A mower's deck is lifted by an actuator that pushes a pin on a crank inside the side plate; this part is the second cheek, outside the plate, and steadies the pin's outer end. Its datum is the pivot's axis, where an M10 bolt clamps it against the end of a 16 mm sleeve. The pin, 9.9 mm in diameter, is parallel to the pivot and 83 mm from it. The inner crank alone passes torque to the shaft; this one swings along through 42 degrees and holds up to 570 N along the line between the two axes. The side plate's face is 2.5 mm inside it, give or take the shaft's end play of 1 mm each way. Brush and hands touch it, and 600 are needed a year.

With no torque to pass on, this is a flat link between a bolt and a pin. I cut it from 6 mm S235 by laser. Being flat, it stays clear of the side plate over the whole swing, by 1.5 mm when the shaft has run to the end of its play.

The outline runs taut from a 15 mm radius round the pivot to a 13 mm radius at the far end, 105 mm away. Beside the pin hole about 100 mm² of steel is left, so 570 N makes under 6 MPa; stiffness and handling set the thickness.

The pin hole is reamed to 10.1 mm, 0.2 mm over the pin, and plugged for coating, since 0.06 mm of powder on its wall would already take 0.12 mm of that play. The pivot hole is 10.3 mm, since the bolt clamps there. The arm also has a 12 mm hole at its far end and a side ear with a 6.5 mm hole.

It is tumbled before powder coating, which breaks the edges that hands and brush meet.

The model, in FreeCAD:

```python
"""Outer crank. Follows the crank pin; the inner crank turns the shaft."""

import math
import FreeCAD as App
import Part
from FreeCAD import Vector


def polar(r, degrees, about=(0, 0)):
    return about[0] + r * math.cos(math.radians(degrees)), about[1] + r * math.sin(math.radians(degrees))


THICK = 6  # gussets, cranks, rails
# this part's edges are drawn sharp, and tumbled
CRANK_R = 83
CRANK_ANGLE = 103.2
CRANK_EYE_R = 105
CRANK_END = polar(CRANK_R, CRANK_ANGLE)
PIN_HOLE = 10.1


def lever(*eyes):
    """The outline drawn taut round eyes (centre, radius), which are given anticlockwise."""
    normals = []
    for (a, ra), (b, rb) in zip(eyes, eyes[1:] + eyes[:1]):
        normals.append(math.degrees(math.atan2(b[1] - a[1], b[0] - a[0]) - math.acos((ra - rb) / math.dist(a, b))))
    edges = []
    for i, (centre, radius) in enumerate(eyes):
        start, end = normals[i - 1], normals[i]
        middle = start + (end - start) % 360 / 2
        arc = [Vector(*polar(radius, angle, centre)) for angle in (start, middle, end)]
        next_centre, next_radius = eyes[(i + 1) % len(eyes)]
        edges.append(Part.Arc(*arc).toShape())
        edges.append(Part.LineSegment(arc[2], Vector(*polar(next_radius, end, next_centre))).toShape())
    return Part.Face(Part.Wire(edges))


def link(outlines, *holes, t=THICK):
    first, *others = [outline.extrude(Vector(0, 0, t)) for outline in outlines]
    part = first.multiFuse(others).removeSplitter()
    for (x, y), d in holes:
        part = part.cut(Part.makeCylinder(d / 2, t + 2, Vector(x, y, -1)))
    return part


eye, ear = polar(CRANK_EYE_R, CRANK_ANGLE), (1, 55)
outlines = [
    lever(((0, 0), 15), (eye, 13)),
    lever(((0, 15), 8), (ear, 10), (polar(60, CRANK_ANGLE), 8)),
]

result = link(outlines, ((0, 0), 10.3), (CRANK_END, PIN_HOLE), (eye, 12), (ear, 6.5))
Part.show(result)
```
